The top cover of a linear stage is fixed only at its ends, so the moving carriage props it up with small rollers. Design the holder for one roller. The roller is 13 mm in diameter and 10 mm wide, with a 4.1 mm bore, and turns on a 4 x 18 mm dowel pin. The cover's running rib is 14.5 mm above the carriage's deck, and the roller should meet it with 0.03 mm of interference. Between deck and holder lies a shim, nominally 0.5 mm and chosen from 0 to 1 mm. The deck has two M3 threads 28 mm apart along the travel, with the roller midway. A hand on the cover may press with 200 N, and the holder itself must never touch the rib. Each stage has two; 800 are made a year, for dry indoor use.

Height is the tight dimension. The cover presses the roller down until its bore rests on the pin, which puts it (4.1 - 4) / 2 = 0.05 mm below the pin's axis. That axis should therefore lie 14.5 - 0.5 - 6.5 + 0.03 + 0.05 = 7.58 mm above the holder's seat. It is drawn at 7.53 mm, so with the 0.5 mm shim the roller stops 0.02 mm short of the rib; a shim of 0.55 mm gives the 0.03 mm of interference. Making the block 11.5 mm high leaves 2 mm of metal over the pin, and with that shim 2.45 mm of air below the rib.

A block of 38 x 18 mm in 6061-T6 is milled from bar. A through slot of 19 x 10.4 mm gives the roller 0.2 mm on each side and leaves two cheeks 3.8 mm thick. At 200 N, each cheek takes 100 N on 4 x 3.8 mm, under 7 MPa.

The pin holes are 3.98 mm, so the dowel is held by its press fit and the roller turns on it. Both cheeks are reamed in one pass, which keeps the roller square to its track. The M3 heads sink 3.2 mm into the top, so they stay below it.

The part in CadQuery (millimetres):

```python
"""Roller fork. z = 0 is its seat on the shim; TRACK_Z and DECK_Z are heights above the stage's underside."""

import cadquery as cq

CLEARANCE = {2.5: 2.9, 3: 3.4, 4: 4.5, 5: 5.5, 6: 6.6, 10: 11}
COUNTERBORE = {3: 6, 4: 8, 6: 11}
TRACK_Z = 99
DECK_Z = (70.5, 84.5)
ROLLER_D = 13
FORK, FORK_SLOT, FORK_SCREW_X, FORK_SINK, FORK_PIN_HOLE = (38, 18, 11.5), (19, 10.4), 14, 3.2, 3.98
FORK_SHIM = 0.5  # chosen from 0 to 1 at assembly, so that the roller just touches
FORK_Z = DECK_Z[1] + FORK_SHIM
ROLLER_Z = TRACK_Z - ROLLER_D / 2 + 0.03  # the cover rests on them
SIDES = (-1, 1)

slot = cq.Workplane("XY").rect(*FORK_SLOT).extrude(FORK[2]).edges("|Z").fillet(3.2)
pin_hole = (
    cq.Workplane("XZ", origin=(0, 0, ROLLER_Z - FORK_Z))
    .circle(FORK_PIN_HOLE / 2)
    .extrude(FORK[1], both=True)
)

fork = (
    cq.Workplane("XY")
    .rect(*FORK[:2])
    .extrude(FORK[2])
    .edges("|Z")
    .fillet(3)
    .cut(slot)
    .faces(">Z")
    .workplane(origin=(0, 0, FORK[2]))
    .pushPoints([(a * FORK_SCREW_X, 0) for a in SIDES])
    .cboreHole(CLEARANCE[3], COUNTERBORE[3], FORK_SINK)
    .cut(pin_hole)
)

result = fork
```
